Close the front of a gearmotor's gear case and carry the unit on the customer's panel. Datum: panel face z = 0, rearward positive; motor axis x = y = 0.

- Panel: 10-32 screws from the front, 95.25 mm circle, at 45°; 32 mm opening at (0, 20.3).
- Gear housing: joint at z = 10.5, bore 76 mm, outside 83.8 mm; 6-32 threads at radius 44.4, angles 32.3° + 90° steps; 3 mm dowels at radius 33.5, angles 10° and -90°, reaching forward to z = 8.
- Needle cups ending at z = 12.5: 17.46 × 7.94 at (0, 20.3), with the shaft's 22.2 × 0.5 thrust washer running on the cover's face behind it; 10 × 8 at (-12.37, -12.37) and (-17.27, 5.88), each with an 8 × 0.5 shim ahead.
- Shaft 12.7 mm; lip seal 22.2 × 6.35.

Each cup must align within 0.03 mm with its partner in the housing. The large one carries 1.4 kN in a jam. Soft grease inside, any position. 8,000 a year.

Bearing seats, bosses and lugs in one piece at 8,000 a year suit a die casting in A380, milled only where it mates.

Four 12 mm lugs touch the panel and the plate lies 1.2 mm behind them, so only small faces need milling true. Their threads run through 10.5 mm, over twice the screw's diameter. The housing screws sit on a 4 mm flange in scallops, so their heads stay behind the panel.

A 27.8 mm boss passes through the panel's opening and holds the seal. Behind it, the large cup's seat sees 1,400/(17.4 × 7.9) = 10 MPa, which is light for the alloy.

The pilot has 0.08 mm of play and enters the bore only over the last 2 mm, when the dowels are already 2.5 mm into their holes, so it neither leads nor aligns the cover. Alignment comes from two 3.02 mm dowel holes, cut in one set-up with the three bearing seats. The small seats' floors stop the cups, with a recess below for each shim. An O-ring groove 1.15 mm deep surrounds the pilot, inside all the screws.

The part in build123d (millimetres):

```python
"""Face cover."""

import functools
import math
from build123d import *

STOCK = 0.5  # left on cast faces for machining
LEAD_IN = 0.4  # chamfer at the mouth of a seat and on a shaft's end
DRAFT = 1.5
CORE_DRAFT = 2
PIN_DRAFT = 3
CAST_R = 1
DRILL_POINT = 140
COVER_T = 10.5
STAGE_1 = dict(pinion=10, wheel=40, module=0.6, helix=31, shift=0.3, width=8)  # transverse module 0.7
STAGE_2 = dict(pinion=12, wheel=42, module=0.7, helix=0, shift=0.35, width=8)
STAGE_3 = dict(pinion=14, wheel=36, module=0.9, helix=0, shift=0.3, width=12)
OFFSET = 20.3  # rotor axis to output axis
FIRST_CLUSTER_ANGLE = 225


def polar(radius, angle):
    return (radius * math.cos(math.radians(angle)), radius * math.sin(math.radians(angle)))


def bearing_of(a, b):
    """The direction from point a to point b, in degrees."""
    return math.degrees(math.atan2(b[1] - a[1], b[0] - a[0]))


def centres(stage):
    return (gear(stage, "pinion")["pitch"] + gear(stage, "wheel")["pitch"]) / 2


def apex(a, from_a, b, from_b):
    """The point at these distances from a and b, to the left of the line between them."""
    span = math.dist(a, b)
    x, y = polar(from_a, bearing_of(a, b) + math.degrees(math.acos((from_a**2 + span**2 - from_b**2) / (2 * from_a * span))))
    return (a[0] + x, a[1] + y)


def gear(stage, which):
    """The hob's data for the pinion (right-handed, shifted out) or the wheel (left-handed, shifted in) of a stage."""
    sign = 1 if which == "pinion" else -1
    normal, teeth, shift = stage["module"], stage[which], sign * stage["shift"]
    pitch = normal * teeth / math.cos(math.radians(stage["helix"]))
    return dict(teeth=teeth, module=normal, shift=shift, helix=sign * stage["helix"], pitch=pitch,
                tip=pitch + 2 * normal * (1 + shift), root=pitch - 2 * normal * (1.25 - shift))


OUTPUT_AT = (0, OFFSET)
FIRST_AT = polar(centres(STAGE_1), FIRST_CLUSTER_ANGLE)
SECOND_AT = apex(FIRST_AT, centres(STAGE_2), OUTPUT_AT, centres(STAGE_3))
CLUSTERS_AT = [FIRST_AT, SECOND_AT]
SMALL_NEEDLE, LARGE_NEEDLE = (6, 10, 8), (12.7, 17.46, 7.94)  # drawn cups HK0608 and SCE85
CUP_PRESS = 0.02
SMALL_SEAT = SMALL_NEEDLE[1] - CUP_PRESS
SMALL_L = SMALL_NEEDLE[2]
LARGE_SEAT = LARGE_NEEDLE[1] - CUP_PRESS
LARGE_L = LARGE_NEEDLE[2]
WASHER_T = 0.5
SMALL_SHIM = (4, 8, WASHER_T)
SMALL_RECESS = SMALL_SHIM[1] + 0.1
OUTPUT_SEAL = (12.7, 22.2, 6.35)
FLANGE_SIDE, FLANGE_T = 86.5, 4
PLATE_SIDE, FACE_Z = 83.6, 1.2
MOUNT_CIRCLE, LUG_D = 95.25, 12
MOUNT_THREAD = dict(d=4.83, pitch=0.794, drill=4.05)  # 10-32 UNF on a 3.75 in circle
LUGS_AT = [polar(MOUNT_CIRCLE / 2, 45 + 90 * k) for k in range(4)]
FACE_SCREW_R, FACE_SCREW_OFF = 44.4, 12.7  # each screw stands this many degrees beside its lug
FACE_SCREW_ANGLES = [45 - FACE_SCREW_OFF + 90 * k for k in range(4)]
FACE_SCREWS_AT = [polar(FACE_SCREW_R, a) for a in FACE_SCREW_ANGLES]
FACE_SCREW_CLEAR = 3.8
SCALLOP_D, SCALLOP_FLARE = 9.6, 12
BOSS_D, BOSS_H = 27.8, 8
PAD_D, PAD_H, FACE_EDGE_R = 14, 1, 0.6
SPARE_PAD_AT = (0, -17.5)  # a plain pad, with no bearing behind it
COVER_WALL, PILOT_H, PILOT_WALL, PILOT_PLAY = 4, 2, 3, 0.08
SMALL_BOSS_D, LARGE_BOSS_D = 16, 23.5
SHAFT_CLEAR, SEAL_DEPTH = 13.5, 6.8
GROOVE_IN, GROOVE_OUT, GROOVE_DEPTH = 77.8, 81.8, 1.15
DOWEL_R = 33.5
DOWEL_ANGLES = (10, -90)
DOWEL_BOSS_D = 8
DOWEL_PRESSED = 7
DOWEL_DRILLED = 7.8
DOWEL_SLIP = 3.02
DOWEL_DRILL = 2.8
DOWELS_AT = [polar(DOWEL_R, a) for a in DOWEL_ANGLES]
FRONT_THRUST = COVER_T + PILOT_H
CASE_D = 76


def tan(degrees):
    return math.tan(math.radians(degrees))


def half_section(points):
    """A closed outline of (radius, z) points, to be revolved about Z."""
    with BuildSketch(Plane.XZ) as section:
        with BuildLine():
            Polyline(*points, close=True)
        make_face()
    return section.sketch


def hole(d, mouth, floor, lead=0.0, point=False):
    """The room of a hole along Z, with its lead-in and, if it is drilled blind, the drill's point."""
    way = math.copysign(1, floor - mouth)
    tip = floor + way * point * d / 2 / tan(DRILL_POINT / 2)
    rim = [(d / 2 + lead, mouth), (d / 2, mouth + way * lead)] if lead else [(d / 2, mouth)]
    with BuildPart() as room:
        revolve(half_section([(0, mouth), *rim, (d / 2, floor), (0, tip)]), Axis.Z)
    return room.part


def needle_seat(seat, length, recess, mouth, way):
    """A blind seat whose floor stops the cup; the thrust shim lies in a recess under the cup's lip"""
    with BuildPart() as room:
        add(hole(seat, mouth, mouth + way * length, LEAD_IN))
        add(hole(recess, mouth, mouth + way * (length + WASHER_T)))
    return room.part


def cone(d, base, top, angle, root=0.0, tip=0.0):
    """A cast boss or core pin: d across at its base, narrowing toward its top, with a fillet at its root or a radius at its tip."""
    way, r, small = math.copysign(1, top - base), d / 2, d / 2 - abs(top - base) * tan(angle)
    foot = [(r + root, base), (r, base, 0.95 * root)] if root else [(r, base)]
    under = [(0, base - way * root), (r + root, base - way * root)] if root else [(0, base)]
    with BuildPart() as boss:
        revolve(Plane.XZ * round_corners([*under, *foot, (small, top, tip) if tip else (small, top), (0, top)]), Axis.Z)
    return boss.part


def drafted(outline, base, top, angle, tip=0.0):
    """The outline, at its size at z = base, narrowing toward z = top, where its edge may have a radius."""
    with BuildPart() as prism:
        extrude(outline.moved(Pos(0, 0, base)), amount=top - base, dir=(0, 0, 1))
        draft([f for f in prism.faces() if abs(f.normal_at().Z) < 0.5], Plane((0, 0, base), z_dir=(0, 0, top - base)), angle)
        if tip:
            fillet(prism.edges().group_by(Axis.Z)[-1 if top > base else 0], tip)
    return prism.part


def round_corners(points):
    """A closed outline of (x, y) or (x, y, corner radius) points."""
    with BuildSketch() as outline:
        with BuildLine():
            Polyline(*[p[:2] for p in points], close=True)
        make_face()
        for x, y, radius in (p for p in points if len(p) > 2):
            fillet(outline.vertices().sort_by_distance((x, y, 0))[0], radius)
    return outline.sketch


def flange_outline():
    """A square whose corners run round a face screw, the lug and the spare screw place."""
    side, corner = FLANGE_SIDE / 2, MOUNT_CIRCLE / 2 / math.sqrt(2)
    lug_r, ear_r = LUG_D / 2 + 0.2, side - FACE_SCREWS_AT[0][0]
    ear = FACE_SCREWS_AT[0]
    normal = bearing_of(ear, (corner, corner)) - math.degrees(math.acos((ear_r - lug_r) / math.dist(ear, (corner, corner))))
    on_ear, on_lug = Vector(ear) + polar(ear_r, normal), Vector(corner, corner) + polar(lug_r, normal)
    with BuildSketch() as outline:
        with BuildLine():
            RadiusArc((side, ear[1]), on_ear, -ear_r)
            Line(on_ear, on_lug)
            RadiusArc(on_lug, (on_lug.Y, on_lug.X), -lug_r)
            Line((on_lug.Y, on_lug.X), (on_ear.Y, on_ear.X))
            RadiusArc((on_ear.Y, on_ear.X), (ear[1], side), -ear_r)
            Line((ear[1], side), (-ear[1], side))
            mirror(about=Plane.YZ)
            mirror(about=Plane.XZ)
            Line((side, -ear[1]), (side, ear[1]))
            Line((-side, -ear[1]), (-side, ear[1]))
        make_face()
    return outline.sketch


def plate_outline():
    """The raised face: a square with a scallop at each side of each corner, which ends in a neck under the lug."""
    corner = MOUNT_CIRCLE / 2 / math.sqrt(2)
    with BuildSketch() as outline:
        Rectangle(PLATE_SIDE, PLATE_SIDE)
        with Locations(*[(x * PLATE_SIDE / 2, y * PLATE_SIDE / 2) for x in (-1, 1) for y in (-1, 1)]):
            Rectangle(2 * (PLATE_SIDE / 2 - corner), 2 * (PLATE_SIDE / 2 - FACE_SCREWS_AT[0][1]), mode=Mode.SUBTRACT)
            Rectangle(2 * (PLATE_SIDE / 2 - FACE_SCREWS_AT[0][1]), 2 * (PLATE_SIDE / 2 - corner), mode=Mode.SUBTRACT)
        for quarter in range(0, 360, 90):
            for side in (-1, 1):
                with Locations(Pos(polar(FACE_SCREW_R, quarter + side * (45 - FACE_SCREW_OFF))) * Rot(0, 0, quarter - side * SCALLOP_FLARE)):
                    SlotCenterPoint((SCALLOP_D, 0), (0, 0), SCALLOP_D, mode=Mode.SUBTRACT)
        fillet([v for v in outline.vertices() if abs(max(abs(v.X), abs(v.Y)) - PLATE_SIDE / 2) < 0.01], 1.5)
    return outline.sketch


@functools.cache
def face_cover_casting():
    back, shelf = COVER_T + STOCK, COVER_T - FLANGE_T
    top, floor = FRONT_THRUST + STOCK, FACE_Z + COVER_WALL
    with BuildPart() as cover:
        add(drafted(flange_outline(), back, shelf, DRAFT))
        add(drafted(plate_outline(), shelf, FACE_Z, DRAFT, FACE_EDGE_R))
        with Locations(*LUGS_AT):
            add(cone(LUG_D, shelf, -STOCK, DRAFT))
            add(cone(MOUNT_THREAD["drill"] - STOCK, -STOCK, shelf + 2, PIN_DRAFT), mode=Mode.SUBTRACT)
        with Locations(OUTPUT_AT):
            add(cone(BOSS_D, FACE_Z, -BOSS_H, DRAFT, CAST_R, 0.5))
        with Locations(*CLUSTERS_AT, SPARE_PAD_AT):
            add(cone(PAD_D, FACE_Z, FACE_Z - PAD_H, 10))
        # Pilot, cored back and the bosses in it
        add(cone(CASE_D + 2 * STOCK, back, top, DRAFT))
        add(cone(CASE_D - 2 * PILOT_WALL, top, floor, PIN_DRAFT, tip=CAST_R), mode=Mode.SUBTRACT)
        with Locations(OUTPUT_AT):
            add(cone(LARGE_BOSS_D, floor, top, PIN_DRAFT, CAST_R))
            add(cone(LARGE_SEAT - 2 * STOCK, top, FRONT_THRUST - LARGE_L + STOCK, CORE_DRAFT), mode=Mode.SUBTRACT)
            add(cone(SHAFT_CLEAR - 2 * STOCK, FRONT_THRUST - LARGE_L + STOCK, 0, CORE_DRAFT), mode=Mode.SUBTRACT)
            add(cone(OUTPUT_SEAL[1] - 2 * STOCK, -BOSS_H, SEAL_DEPTH - BOSS_H - STOCK, PIN_DRAFT), mode=Mode.SUBTRACT)
        with Locations(*CLUSTERS_AT):
            add(cone(SMALL_BOSS_D, floor, top, PIN_DRAFT, CAST_R))
            add(cone(SMALL_SEAT - 2 * STOCK, top, FRONT_THRUST - SMALL_L + STOCK, PIN_DRAFT), mode=Mode.SUBTRACT)
        with Locations(*DOWELS_AT):
            add(cone(DOWEL_BOSS_D, floor, top, PIN_DRAFT))
        # The O-ring's groove is cast, except under the gate
        with BuildSketch(mode=Mode.PRIVATE) as groove:
            SlotArc(Edge.make_circle((GROOVE_IN + GROOVE_OUT) / 4, start_angle=-164, end_angle=164), (GROOVE_OUT - GROOVE_IN) / 2 - STOCK)
        add(drafted(groove.sketch, back, COVER_T - GROOVE_DEPTH + STOCK / 2, 2 * PIN_DRAFT), mode=Mode.SUBTRACT)
    return cover.part


pilot_r, reach = (CASE_D - PILOT_PLAY) / 2, MOUNT_CIRCLE
with BuildPart() as cover:
    add(face_cover_casting())
    # Joint face, O-ring groove, pilot and thrust faces
    revolve(half_section([
        (0, FRONT_THRUST), (pilot_r - LEAD_IN, FRONT_THRUST), (pilot_r, FRONT_THRUST - LEAD_IN), (pilot_r, COVER_T),
        (GROOVE_IN / 2, COVER_T), (GROOVE_IN / 2, COVER_T - GROOVE_DEPTH), (GROOVE_OUT / 2, COVER_T - GROOVE_DEPTH), (GROOVE_OUT / 2, COVER_T),
        (reach, COVER_T), (reach, 2 * COVER_T), (0, 2 * COVER_T)]), Axis.Z, mode=Mode.SUBTRACT)
    # Mounting faces and their 10-32 threads
    with Locations(*LUGS_AT):
        add(hole(LUG_D + 2, 0, -1), mode=Mode.SUBTRACT)
        add(hole(MOUNT_THREAD["d"], 0, COVER_T), mode=Mode.SUBTRACT)
    with Locations(*FACE_SCREWS_AT):
        add(hole(FACE_SCREW_CLEAR, COVER_T, 0), mode=Mode.SUBTRACT)
    # Seats of the seal, the needle bearings and the dowels
    with Locations(OUTPUT_AT):
        add(hole(OUTPUT_SEAL[1], -BOSS_H, SEAL_DEPTH - BOSS_H, LEAD_IN), mode=Mode.SUBTRACT)
        add(hole(LARGE_SEAT, FRONT_THRUST, FRONT_THRUST - LARGE_L, LEAD_IN), mode=Mode.SUBTRACT)
        add(hole(SHAFT_CLEAR, FRONT_THRUST, -BOSS_H), mode=Mode.SUBTRACT)
    with Locations(*CLUSTERS_AT):
        add(needle_seat(SMALL_SEAT, SMALL_L, SMALL_RECESS, FRONT_THRUST, -1), mode=Mode.SUBTRACT)
    with Locations(*DOWELS_AT):
        add(hole(DOWEL_SLIP, FRONT_THRUST, FRONT_THRUST - DOWEL_PRESSED, LEAD_IN), mode=Mode.SUBTRACT)
        add(hole(DOWEL_DRILL, FRONT_THRUST, FRONT_THRUST - DOWEL_DRILLED, point=True), mode=Mode.SUBTRACT)

result = cover.part
```
